A gear motor of 700 N mm turns a hot gas valve above it through this coupling, which must carry the torque but neither the valve's spring force nor much of its heat. Above the motor's mounting face, the 6 mm motor shaft ends at 21 mm and has a flat 0.5 mm deep from 9 mm up; the 7.95 mm valve shaft comes down to 22 mm, with a 3 mm cross pin at 28 mm that sticks out on both sides, at right angles to the direction the flat faces. The motor is pushed up into place with the coupling already on it, inside a 16 mm bore that is free from 6 to 35.5 mm; the valve swings 60° between stops of its own, and we build 500 a year.

The motor goes in from below, so the joint must slide together. A slot 3.1 mm wide and 7 mm deep, open at the top, slides over the cross pin. It leaves 2 mm under the pin, and 1 mm stays free between the valve shaft and the step in the bore, so no spring force reaches the gearbox. The slot's 0.1 mm of play doesn't upset the valve's angle, because the valve has its own stops.

At 700 N mm each side of the slot pushes the pin with about 700 / (2 × 5.8) = 60 N.

The lower bore, 6.03 mm, fits the motor shaft. An M3 screw bears on the flat, with 4.5 mm of wall for its thread. The upper bore is 8.3 mm and lets the shafts be 0.17 mm out of line along the pin. Across the pin the slot allows only 0.05 mm, and the shafts' own play must take up any more.

The coupling is turned from 316 stainless, which conducts far less heat than aluminium. At 15 mm across, it clears the surrounding bore by 0.5 mm.

The model, in OpenSCAD:

```openscad
// Valve coupling. Its lower end is at z = 0, 9 mm above the motor's mounting face.

$fn = 96;

eps = 0.01;

COUPLING_BORES = [6.03, 8.3];
PIN_SLOT = 3.1;
COUPLING_D = 15;
COUPLING_H = 22.5;
COUPLING_SEAT = 12;
COUPLING_SLOT = 7;
COUPLING_SCREW = [0, COUPLING_D / 2, 7];

module rod(d, low, high) {
    translate([0, 0, low])
        cylinder(d = d, h = high - low);
}

module ring(bore, d, high) {
    difference() {
        rod(d, 0, high);
        rod(bore, -eps, high + eps);
    }
}

module coupling() {
    difference() {
        ring(COUPLING_BORES[0], COUPLING_D, COUPLING_H);

        rod(COUPLING_BORES[1], COUPLING_SEAT, COUPLING_H + eps);

        translate([-COUPLING_D / 2 - eps, -PIN_SLOT / 2, COUPLING_H - COUPLING_SLOT])
            cube([COUPLING_D + 2 * eps, PIN_SLOT, COUPLING_SLOT + eps]);

        translate(COUPLING_SCREW + [0, eps, 0])
            rotate([90, 0, 0])
                cylinder(d = 3, h = COUPLING_D / 2 + eps);
    }
}

coupling();
```
